Background: a crank pushes this part out and back through a ball bush, and users screw attachments onto its front end. The datum is the front face of the joint piece at its rear.

- The joint piece has an M6 thread 11.5 mm deep. An M6 nut, 5.2 mm thick, locks against its face.
- The ball bush has an 8 mm bore and sits in a block 30 mm long. The block's rear face is 13.5 mm from the datum at full reach and 73.5 mm when drawn in.
- No thread may enter the bush.
- Attachments need at least 12 mm of M6 thread and must stay at least 10 mm clear of the block.
- Loads: 70 N along the part; 28 N sideways from the crank's link, 22 mm behind the datum; a 30 N knock sideways at the front end.
- Speed: 0.4 m/s peak, dry indoors.
- Quantity: 2,000 a year.

Balls rolling on a shaft need a hard, ground surface. I buy 8 mm h6 shafting that is already hardened, ground and chromed, and turn only the two ends. Making it from soft bar would add hardening and grinding.

The full-diameter body starts 5.5 mm from the datum, just past the nut, and is 113 mm long. At full reach it begins 8 mm behind the block. Drawn in, it still stands 15 mm out in front, so neither thread meets the balls and attachments keep clear.

Both ends are M6 and 15 mm long. At the tail, 9.5 mm goes into the joint piece and the rest carries the nut. A 4.6 mm relief there gives the thread a run-out before the shoulder. At the front, the 8 mm shoulder stops the attachment. Without a relief, the thread's run-out takes up to 3 mm, and a plainly tapped attachment binds on it short of the shoulder. So the front has the tail's relief too, 4.6 mm in diameter and 1.6 mm wide against the shoulder; that leaves 13.4 mm of thread, and the knock puts 30 N x 15 mm on 9.6 mm³, or 47 MPa, in the front relief. The knock gives 30 N x 90 mm on 50 mm³, or 54 MPa, in the body. The link gives 28 N x 27.5 mm on 9.6 mm³, or 80 MPa, in the tail's relief.

The part in CadQuery (millimetres):

```python
"""Rod. Hardened and ground shaft, 8 h6, with M6 at both ends; the tail's end is z = 0."""

import cadquery as cq

ROD_D, ROD_BODY, ROD_THREAD, TIP_L, THREAD_LEAD = 8, 113, 6, 15, 0.7  # the tip takes attachments with M6
TAIL_L = 15
ROD_RELIEF_D = 4.6
ROD_RELIEF_W = 1.6
BREAK = 0.3
ROD_L = TAIL_L + ROD_BODY + TIP_L

body, thread, relief, shoulder = ROD_D / 2, ROD_THREAD / 2, ROD_RELIEF_D / 2, TAIL_L + ROD_BODY
rod = (
    cq.Workplane("XZ")
    .polyline([
        (0, 0), (thread - THREAD_LEAD, 0), (thread, THREAD_LEAD),
        (thread, TAIL_L - ROD_RELIEF_W), (relief, TAIL_L - ROD_RELIEF_W), (relief, TAIL_L),
        (body - BREAK, TAIL_L), (body, TAIL_L + BREAK), (body, shoulder - BREAK), (body - BREAK, shoulder),
        (relief, shoulder), (relief, shoulder + ROD_RELIEF_W), (thread, shoulder + ROD_RELIEF_W),
        (thread, ROD_L - THREAD_LEAD), (thread - THREAD_LEAD, ROD_L), (0, ROD_L),
    ])
    .close()
    .revolve(360, (0, 0, 0), (0, 1, 0))
)

result = rod
```
